- What it does: spreads the load of one leg of a workshop frame on a concrete floor and lets the site team anchor it.
- Leg: upright square tube, 80 × 80 with corners rounded 8, centred on the foot.
- Anchors: M12, with washers 24 across. They are set from above with the leg already in place.
- Load: about 1 kN standing. Allow 5 kN when a crane sets a beam down hard.
- People walk past, so it should not catch shoes far from the leg: stay within 180 × 180.
- 420 a year.

At 420 a year this plate should come off the laser finished. It is 12 mm S235, 150 square, with every hole cut in the same pass.

The anchors go on the diagonals, 53 mm out each way. There the leg's rounded corner is nearly 22 mm from the hole's centre, so a washer of 12 mm radius clears it with room for a socket. Four holes of 14 mm give an M12 anchor 2 mm of play for a drill that wandered. A fifth sits in the middle, under the tube.

The plate's corners are rounded 35 mm, which takes away the points that catch shoes and still leaves over 9 mm of metal outside each hole. Even 5 kN over the plate is only about 0.24 N/mm² on the concrete.

The part in CadQuery (millimetres):

```python
"""Foot."""

import cadquery as cq

FOOT, FOOT_THICK = 150, 12

result = (
    cq.Workplane("XY")
    .rect(FOOT, FOOT)
    .extrude(FOOT_THICK)
    .edges("|Z")
    .fillet(35)
    .cut(
        cq.Workplane("XY")
        .pushPoints([(0, 0), (-53, -53), (53, -53), (53, 53), (-53, 53)])
        .circle(14 / 2)
        .extrude(FOOT_THICK)
    )
)
```
